- Seals the fluid in a pressure switch and passes its pressure to a small piston.
- Datum: the plane of the dry face when flat.
- Sits in a round pocket, 9.4 across. At the rim 1.15 is left between the pocket's floor and the backing; inside 5.5 diameter the floor drops a further 0.4.
- Backed by a loose 0.05 plastic film, and behind that by a metal face with a 4.5 bore in the middle.
- The piston in that bore moves from 0.25 on the wet side of that metal face to 0.25 on the dry side. Bore and piston edges are rounded 0.8.
- Pressure 0 to 100 bar, on the wet side only.
- Mineral oil, water or air, -10 to 75 °C.
- It should add as little force of its own as possible.
- Needed: 20,000 a year.

Oil and water at these temperatures point to NBR, compression moulded.

One piece does two jobs. The rim is a half-round bead, 1.3 mm wide and 1.5 mm high. The pocket leaves it 1.15 mm, a squeeze of 0.35 / 1.5 = 23%. At 9.2 mm across, it drops into the 9.4 mm pocket freely.

Inside the bead the web is flat and 0.8 mm thick throughout. It bends over the 1.6 mm ring made by the two rounded edges. I mould it flat because the piston travels equally to both sides, so it is never more than 0.25 mm from its free shape. With the web at 0.8 mm there is 0.75 mm below its middle, and 0.5 mm is still left when the piston pushes it down.

The bead stands on the wet side only. The dry face is then one flat plane where the mould can part, and no flash lies on the sealing line.

The part in FreeCAD (millimetres):

```python
"""Diaphragm."""

import FreeCAD as App
import Part
from FreeCAD import Vector

DIAPHRAGM_D, WEB_T, BEAD_W, BEAD_H = 9.2, 0.8, 1.3, 1.5  # the bead is squeezed 23 %

# flat and unsqueezed, as moulded; in use it follows the piston
r_out = DIAPHRAGM_D / 2
r_in = r_out - BEAD_W
z_bead = BEAD_W / 2 - BEAD_H

outline = Part.makePolygon([
    Vector(r_in, 0, z_bead),
    Vector(r_in, 0, -WEB_T),
    Vector(0, 0, -WEB_T),
    Vector(0, 0, 0),
    Vector(r_out, 0, 0),
    Vector(r_out, 0, z_bead),
])
# rim bead, on the wet side
bead = Part.Arc(
    Vector(r_out, 0, z_bead),
    Vector((DIAPHRAGM_D - BEAD_W) / 2, 0, -BEAD_H),
    Vector(r_in, 0, z_bead),
).toShape()

profile = Part.Face(Part.Wire(outline.Edges + [bead]))
result = profile.revolve(Vector(0, 0, 0), Vector(0, 0, 1), 360)
Part.show(result)
```
